An energy chain follows our wafer robot along a steel trough. When the robot is far to the right, the chain's upper run passes beyond its fixed end and would sag on to the trough's floor and the cables there. Design a support for it to slide on at 800 mm/s.

Measure to the right from the face of the chain's fixed clamp. The trough is straight, 57 mm wide inside, and continues past 3200 mm. The chain is 50 mm wide and 25 mm high, with side bands 6 mm wide at its edges; its lower run lies on the trough's floor left of the clamp, and the support should be level with its top. The moving end reaches 3128 mm, and at most 600 mm of chain may hang free.

Cables come up through a window in the floor, 30 mm wide, from 470 to 630 mm, and run along the middle to the clamp. The floor has two 5.5 mm holes at 21 mm, 21 mm either side of the centreline. It works at room temperature, near open wafers, without grease. Quantity: 12 a year.

Sliding without grease near wafers calls for a plastic that wears little, so the bar is UHMW-PE, milled from plate.

It is 25 mm high, the same as the chain's lower run, so the upper run passes from one to the other without a step. At 54 mm wide it has 1.5 mm a side in the trough. It starts 1 mm from the clamp and is 2544 mm long, which leaves 583 mm of chain hanging at the end of travel.

The first 640 mm is a fork with a slot 30 mm wide. The slot reaches just past the floor's window, so the cables lie between the prongs, below the sliding face. Each prong is 12 mm wide and lies right under one of the chain's side bands.

Two tapped M5 holes, one in each prong, hold the bar from below, near the clamp only. The far end stays free, because this plastic grows by about 0.2 mm per metre and kelvin: 2.5 × 0.2 × 10 = 5 mm for a change of 10 K.

The model, in build123d:

```python
"""Glide bar. Beyond the anchor it carries the chain's upper run, level with the lower one. The cables lie in its fork; its far end is free to grow.

x counts from the machine's left end: the face of the fixed clamp is at x = 3555. y = 0 is the trough's centreline, z = 0 its floor."""

from build123d import *

CUT = Mode.SUBTRACT
PORT_W, PROCESS_W, DRYER_W = 1470, 1490, 890
LENGTH = 2 * PORT_W + 2 * PROCESS_W + DRYER_W
CHAIN = (50, 25)
CHAIN_CLAMP = (20, 19)
TOW_U = 140
ANCHOR_X = LENGTH / 2 + TOW_U
TROUGH_WINDOW = (400, 0, 160, 30, 12)
GLIDE_X, GLIDE_W, GLIDE_FORK = (ANCHOR_X + CHAIN_CLAMP[0] / 2 + 1, 6100), 54, (640, TROUGH_WINDOW[3])
GLIDE_SCREWS = [(GLIDE_X[0] + 20, side * (GLIDE_W + GLIDE_FORK[1]) / 4) for side in (-1, 1)]


def about(size, middle=0):
    return middle - size / 2, middle + size / 2


def cutouts(holes=(), windows=()):
    """In a sketch: holes (x, y, d) and windows (x, y, w, h, r)."""
    for d in sorted({hole[2] for hole in holes}):
        with Locations(*[hole[:2] for hole in holes if hole[2] == d]):
            Circle(d / 2, mode=CUT)
    for size in sorted({window[2:] for window in windows}):
        with Locations(*[window[:2] for window in windows if window[2:] == size]):
            RectangleRounded(*size, mode=CUT)


def sheet(w, h, t, holes=(), windows=(), r=0, at=(0, 0)):
    """A flat piece that lies on z = 0, with its middle at at."""
    with BuildPart() as piece:
        with BuildSketch():
            with Locations(at):
                RectangleRounded(w, h, r) if r else Rectangle(w, h)
            cutouts(holes, windows)
        extrude(amount=t)
    return piece.part


def panel(xs, ys, t, holes=(), windows=(), gap=0):
    """A flat piece that fills a bay, less a seam all round."""
    return sheet(xs[1] - xs[0] - 2 * gap, ys[1] - ys[0] - 2 * gap, t, holes, windows, at=(sum(xs) / 2, sum(ys) / 2))


length, wide = GLIDE_FORK

result = panel(GLIDE_X, about(GLIDE_W), CHAIN[1], [(*at, 5) for at in GLIDE_SCREWS], [(GLIDE_X[0], 0, 2 * length, wide, 12)])
```
